When a circuit breaker opens a fault of up to 3000 A, the arc has to travel from the fixed contact to a stack of splitter plates, and this part is its track. Take the rear end of the stack and the chamber's floor as zero. The plates reach from x = 0 to 21 mm, the lowest 2.0 mm above the floor, and the arc needs a gap of about 1.2 mm there. The fixed contact ends in a copper strip 7 mm wide whose back face slopes from (35.4, 11.2) down to (31.9, 5.2); the track is brazed to that face. Beside the track, a liner on one side and a short rib on the other, at x = 25 to 26 mm, stand 7.2 mm apart. It carries no current in normal service, only the arc's, for some milliseconds. 2 million are needed a year.

Since current flows here only for milliseconds, resistance doesn't matter, and cheap DC01 steel serves instead of copper. A 5 µm copper plating helps the braze to wet it. It is a strip with one bend, stamped in a progressive die.

The strip is 0.8 mm thick. Lying on the floor, it leaves 2.0 − 0.8 = 1.2 mm to the lowest plate, as asked. It is 7 mm wide, which matches the contact and clears the liner and the rib by 0.1 mm each.

From the rear of the stack it runs flat for almost 30 mm, then turns up by 60° to lie against the contact's back face. The inner radius of that bend equals the thickness, which mild steel takes without cracking. The two strips overlap for 5.5 mm, so the braze covers about 38 mm². The arc passes from the contact's end onto the slope and then meets no further joint under the plates.

CAD program (build123d, mm):

```python
"""Arc runner. The rear end of the stack is at x = -11, the chamber's floor at z = 6.9, and the middle of the strip's width at y = 0."""

from math import cos, radians, sin, tan
from build123d import *

ADD = Mode.ADD
DRAFT = 0.5
LAPPED_WALL = 1.9
RAIL_FLOOR = 5
FLOOR = RAIL_FLOOR + LAPPED_WALL
PLATE_T = 1.5
PLATE_W = 7
TIP_AT = (23, 23.2)
SLOPE = 30
SLOPE_Z = 18.5
RUNNER_T = 0.8
SPLITTER_AT = (-11, 8.9)


def polar(r, angle, start=(0, 0)):
    return start[0] + r * cos(radians(angle)), start[1] + r * sin(radians(angle))


def pad(face, y0, y1, mode=ADD, angle=DRAFT):
    """Extrudes an outline from y0 to y1, narrowing by an angle, which is 0 for this stamped strip."""
    for f in face.faces():
        solid = Solid.extrude(Plane.XZ.offset(-y0) * f, (0, y1 - y0, 0))
        if angle:
            solid = solid.draft(solid.faces() - solid.faces().filter_by(Axis.Y), Plane((0, y0, 0), z_dir=(0, y1 - y0, 0)), angle)
        add(solid, mode=mode)


def strip(path, t, r, y0, y1):
    """Extrudes a strip that is bent along a centre line, with inner radius r."""
    with BuildSketch() as section:
        with BuildLine():
            FilletPolyline(*path, radius=r + t / 2)
        trace(line_width=t)
    pad(section.sketch, y0, y1, angle=0)


MID = PLATE_T / 2
RUNNER_TOP = polar(1.5, -90 - SLOPE, polar(MID + RUNNER_T / 2, -SLOPE, (TIP_AT[0] + MID, SLOPE_Z)))
RUNNER_Z = FLOOR + RUNNER_T / 2
RUNNER_PATH = [RUNNER_TOP, (RUNNER_TOP[0] - (RUNNER_TOP[1] - RUNNER_Z) * tan(radians(SLOPE)), RUNNER_Z), (SPLITTER_AT[0], RUNNER_Z)]

with BuildPart() as runner:
    strip(RUNNER_PATH, RUNNER_T, RUNNER_T, -PLATE_W / 2, PLATE_W / 2)

result = runner.part
```
